The hollow lower arm of a press-tending machine has two openings in its side, through which a fitter reaches the cable clamps. Each needs a closure.

- Opening: 84 × 190, with corners of radius 40, in a flat painted iron face.
- Four M6 threads at ±54 across and ±75 along, from the opening's centre.
- The face is flat for at least 80 to either side of that centre.
- It keeps scrap and hands off the cables. It need not be watertight, as the arm is drained.
- It must take a 500 N push at its middle without a lasting dent.
- Oil mist and wash-down.
- 600 a year, removed only for service.

Nothing here needs depth or a seal, so a flat plate does the job. It is laser-cut from DC01 sheet and powder-coated against the wash-down, with no tool to pay for.

The push sets the thickness. Taken as a strip 84 wide over the 84 mm span, 500 N gives 10.5 N m. At 3 mm that is about 83 MPa, under the sheet's lowest yield of 140. At 2 mm it would be about 188 MPa, and the plate could stay dented.

The outline is 130 × 220 with corners of radius 30. It laps the opening by 23 at the sides and 15 at the ends, and leaves 7.7 mm of metal outside each 6.6 mm screw hole.

The part in CadQuery (millimetres):

```python
"""Arm hatch."""

import cadquery as cq

CLEAR = {4: 4.5, 5: 5.5, 6: 6.6, 8: 9, 10: 11, 12: 13.5, 16: 17.5}
PLATE = 3

HATCH_SCREWS = [(u, v) for u in (-54, 54) for v in (-75, 75)]
thickness = PLATE

result = (
    cq.Workplane("XY")
    .rect(130, 220)
    .extrude(thickness)
    .edges("|Z")
    .fillet(30)
    .cut(cq.Workplane("XY").pushPoints(HATCH_SCREWS).circle(CLEAR[6] / 2).extrude(thickness))
)
```
